The outermost boom section of a sprayer swings on an upright pin, 15.9 mm in diameter, and this part joins that pin to the section's pipe holder. With the pin as origin and Y outward along the boom, the holder is a 38 mm tube lying on top of the part at X = −65, from Y = 7 to 97. A fixed tongue, 6 mm thick, hangs through the part's level at X = −23 to −45 when the section is open. It must stop the swing at 75° toward −X and 183° toward +X. The section weighs about 2 kg, centred 0.6 m out, and shocks raise its moment to 30 N m. Posts strike it and mud covers it. Left and right sides together need 400 a year.

The tongue decides the shape. It sweeps a ring from 23 to 45 mm round the pin, so the plate has a round gap there, out to 47 mm, and only a 19 mm radius eye inside it. Eye and body stay joined through one sector, whose two edges are set 3 mm off the pin's centre, half the tongue's thickness. They meet the tongue flat at 75° and 183°, so no separate stops are needed.

That sector is narrowest at the eye, 25.4 mm. In 10 mm plate it has 423 mm³, and 30 N m gives 71 MPa. I use S355, since the part is welded to pin and holder, and laser cutting makes the stop edges at no extra cost.

The body goes round the gap and carries the holder along nearly its whole length, with 3 mm beyond it for the weld. The plate is flat, so turned over it serves the other side.

CAD program (FreeCAD, mm):

```python
"""Tip arm."""

import math
import FreeCAD as App
import Part
from FreeCAD import Vector

PLATE_T = 6
SMALL_PIN = 16
TIP_X = 65
TIP_ARM_T = 10
HOLDER_Y = (7, 97)
TIP_RANGE = (-75, 183)
TIP_TONGUE = (23, 45)
UP = Vector(0, 0, 1)


def sin(angle):
    return math.sin(math.radians(angle))


def cos(angle):
    return math.cos(math.radians(angle))


def disc(d, z0, z1):
    return Part.makeCylinder(d / 2, z1 - z0, Vector(0, 0, z0))


def outline(points, r=0):
    """A polygon with its corners rounded by r, or by a point's own third number."""
    corners = [Vector(p[0], p[1], 0) for p in points]
    ends, arcs = [], []
    for i, p in enumerate(points):
        corner = corners[i]
        radius = p[2] if len(p) > 2 else r
        if not radius:
            ends.append((corner, corner))
            arcs.append(None)
            continue
        before = (corners[i - 1] - corner).normalize()
        after = (corners[(i + 1) % len(corners)] - corner).normalize()
        half = before.getAngle(after) / 2
        setback = radius / math.tan(half)
        start, end = corner + before * setback, corner + after * setback
        middle = corner + (before + after).normalize() * (radius / math.sin(half) - radius)
        ends.append((start, end))
        arcs.append(Part.Arc(start, middle, end).toShape())
    edges = []
    for i, arc in enumerate(arcs):
        if arc:
            edges.append(arc)
        edges.append(Part.LineSegment(ends[i][1], ends[(i + 1) % len(ends)][0]).toShape())
    return Part.Face(Part.Wire(edges))


def make_tip_arm():
    """Its two edges by the pin meet the fixed tongue at the ends of the swing."""
    edge, back, (near, far), out = PLATE_T / 2, -TIP_X - 22, TIP_TONGUE, HOLDER_Y[1] - 4
    folded = [(x * cos(TIP_RANGE[1]) + edge * sin(TIP_RANGE[1]), x * sin(TIP_RANGE[1]) - edge * cos(TIP_RANGE[1])) for x in (0, 5 - far)]
    side = Part.makeBox(4 * far, 2 * far, TIP_ARM_T, Vector(-2 * far, edge - 2 * far, 0))
    side.rotate(Vector(0, 0, 0), UP, TIP_RANGE[0])
    way = disc(2 * (far + 2), 0, TIP_ARM_T).common(side)
    arm = outline([(*folded[0], 0), folded[1], (far - 5, 40, 20), (-near, out, 20), (back, out), (back, HOLDER_Y[0]), (-near, HOLDER_Y[0], 0)], 4).extrude(UP * TIP_ARM_T)
    arm = arm.cut(way)
    arm = arm.fuse(disc(2 * near - 8, 0, TIP_ARM_T)).removeSplitter()
    return arm.cut(disc(SMALL_PIN + 0.1, 0, TIP_ARM_T))


result = make_tip_arm()
Part.show(result)
```
